- Carries a motorised rail-sample stage beside a steel floor plate, and ties the two together. 20 a year.
- Datum: midway between two M12 threads in the floor plate, at Y = ±180; X points outward.
- The floor plate is 12 mm thick and ends at X = 70. Beyond it, the support lies level with the plate's underside.
- The stage's base plate is 416 × 180 mm. It reaches from X = −74 to 342 and bolts down with M8 at X = 0 and 195, Y = ±60.
- Users move the stage, and add other fixtures, in steps of no more than 70 mm both ways.
- Load: about 40 kg with a rail sample, moving at 100 mm/s.
- The top must stay free of projecting heads.

The board has to sit on two levels and offer threads everywhere. I mill it from 6061 plate, 650 × 410 × 26 mm, which at about 17 kg one person can still place.

A 12 mm rebate under the inner end lets it lap the floor plate by 95 mm while the rest lies at the lower level. The step stands 2 mm clear of the plate's edge, so height comes from the faces and not from a tight fit. Over the plate 14 mm remain, enough to sink two M12 countersunk heads flush.

The top has 68 M8 threads at 65 × 60 mm. That pitch meets the stage's bolts, since 195 is three steps of 65, and stays within the 70 mm asked. The threads go through where the board is thin and are 14 mm deep elsewhere, so every hole holds about the same.

The part in CadQuery (millimetres):

```python
"""Breadboard. Its inner end laps the floor plate.

X counts from the middle of the floor plate, so the brief's datum lies at X = 630; Z = 0 is the floor plate's underside.
"""

import math
import cadquery as cq

FLOOR_SIZE = 1400
FLOOR_GRID = 180
FLOOR_T = 12
BREADBOARD_FROM = 605
BREADBOARD_L = 650
BREADBOARD_W = 410
BREADBOARD_T = 26
BREADBOARD_PITCH, BREADBOARD_FIRST = (65, 60), 630
PITCH = {3: 0.5, 4: 0.7, 5: 0.8, 6: 1, 8: 1.25, 10: 1.5, 12: 1.75}
CLEARANCE = {3: 3.4, 4: 4.5, 5: 5.5, 6: 6.6, 8: 9, 10: 11, 12: 13.5}
COUNTERSINK = 2.24  # ISO 10642 head over thread size

BREADBOARD_SCREWS = [(BREADBOARD_FIRST, y) for y in (-FLOOR_GRID, FLOOR_GRID)]
BREADBOARD_HOLES = [p for p in ((BREADBOARD_FIRST + i * BREADBOARD_PITCH[0], j * BREADBOARD_PITCH[1]) for i in range(10) for j in range(-3, 4)) if p not in BREADBOARD_SCREWS]
REBATE_END = FLOOR_SIZE / 2 + 2

core = round(8 - PITCH[8] + 0.01, 1)
drill_depth = 14 + math.ceil(2.5 * PITCH[8])

rebate = cq.Workplane("XY").box(REBATE_END, 2 * BREADBOARD_W, FLOOR_T, centered=(False, True, False))

board = (
    cq.Workplane("XY", origin=(BREADBOARD_FROM, 0, 0))
    .box(BREADBOARD_L, BREADBOARD_W, BREADBOARD_T, centered=(False, True, False))
    .edges("|Z")
    .fillet(5)
    .cut(rebate)
    # countersunk screw holes into the floor plate
    .faces(">Z")
    .workplane(origin=(0, 0, 0))
    .pushPoints(BREADBOARD_SCREWS)
    .cskHole(CLEARANCE[12], COUNTERSINK * 12, 90)
    # M8 through the lap
    .faces(">Z")
    .workplane(origin=(0, 0, 0))
    .pushPoints([p for p in BREADBOARD_HOLES if p[0] < REBATE_END])
    .hole(8)
    # M8 blind, thread 14 deep over the core hole
    .faces(">Z")
    .workplane(origin=(0, 0, 0))
    .pushPoints([p for p in BREADBOARD_HOLES if p[0] > REBATE_END])
    .cboreHole(core, 8, 14, drill_depth)
)

result = board
```
